- Senses outlet pressure in an air regulator: air below, setting spring above. It must act like a 37 mm piston.
- Datum: the spring plate's underside, z = 0.
- Centre: clamped between that plate and a support disc at z = -1.2, round a 16 mm collar. The disc has a groove 1 mm deep out to 10.5 mm radius and ends at 14.4 mm radius. The plate's outside starts at 16.3 mm radius and flares up at 30° from vertical.
- Rim: clamped between a body ledge at z = -1.6, in a 51 mm bore, and a ring at z = 0. The ring starts at 21 mm radius and is relieved 1 mm upward beyond 22.8 mm.
- Motion: 3 mm down, 1 mm up, for the product's life.
- Pressure up to 14 bar; mineral oil mist, 5 to 50 °C.
- 60,000 a year.

Oil mist points to NBR, compression moulded. Rubber alone would balloon: 1.4 MPa over half the free span of about 4.7 mm pulls roughly 3 N/mm. A 0.3 mm deep rebate on the spring side therefore takes a formed polyester cloth, onto which the rubber is moulded.

One fold, centred on 18.5 mm radius, gives the 37 mm effective diameter. It bulges away from the pressure, and its flanks match the plate's flare. Along the cloth the fold measures 5.3 mm. At 3 mm of stroke the straight line across it is √(3.8² + 3²) = 4.8 mm, so it never pulls taut.

The web is 1.1 mm thick with the cloth. The hub is 1.45 mm for a 1.2 mm gap and the rim 1.9 mm for 1.6 mm, so both are squeezed by about a sixth. A bead at each clamp hooks into the groove or relief and keeps the edge from creeping out.

The model, in CadQuery:

```python
"""Diaphragm; z = 0 is midway in the hub's gap, 0.6 mm below the spring plate's underside."""

from math import radians, tan
import cadquery as cq

DRAFT = 0.6
PLAY = 0.2
CHAMBER_R = 21
CLAMP_BORE = 51
RUBBER_D = CLAMP_BORE - 2 * PLAY
RIM_GAP = 1.6
HUB_GAP = 1.2
PLATE_D = 30
STUD_D = 16
FOLD_R, FOLD_W, FOLD_BEND, WEB_T, PLY_T, PLY_R, BEAD_R, HUB_BEAD_R, BEAD_H = 18.5, 3.8, 1.6, 1.1, 0.3, 24, 22.8, 10.5, 1


def lean(length, angle=DRAFT):
    return length * tan(radians(angle))


def turned(*points):
    """An outline of (radius, height) revolved about z; a third number rounds that corner."""
    corners = [p[:2] for p in points]
    outline = cq.Sketch().polygon(corners + corners[:1])
    for r, z, radius in (p for p in points if len(p) == 3):
        outline = outline.reset().vertices(cq.selectors.NearestToPointSelector((r, z, 0))).fillet(radius)
    return cq.Workplane("XZ").placeSketch(outline.reset()).revolve(360, (0, 0, 0), (0, 1, 0))


def fold(depth):
    """The corners of the diaphragm's fold, outward, at a depth under its upper face; the flanks rise at 60 degrees."""
    z, half, foot = HUB_GAP / 2 - depth, FOLD_W / 2 - lean(depth, 30), FOLD_BEND - WEB_T + depth
    return [(FOLD_R - half, z, foot), (FOLD_R, z + lean(half, 60), FOLD_BEND - depth), (FOLD_R + half, z, foot)]


ply = PLY_T

top, hub, rim, edge = HUB_GAP / 2, -HUB_GAP / 2 - 0.25, HUB_GAP / 2 - RIM_GAP - 0.3, RUBBER_D / 2 - 0.4
diaphragm = turned(
    (STUD_D / 2, hub - BEAD_H), (HUB_BEAD_R - 0.5, hub - BEAD_H, 0.5), (HUB_BEAD_R - 0.3, hub), (PLATE_D / 2 - 1, hub), (PLATE_D / 2, top - WEB_T),
    *fold(WEB_T), (CHAMBER_R, top - WEB_T), (CHAMBER_R + 1, rim), (edge, rim, 0.5), (edge, top + BEAD_H + 0.2, 0.5),
    (BEAD_R + 0.1, top + BEAD_H + 0.2, 0.5), (BEAD_R, top), *([(PLY_R, top), (PLY_R, top - ply)] if ply else []),
    *fold(ply)[::-1], (STUD_D / 2, top - ply),
)

result = diaphragm
```
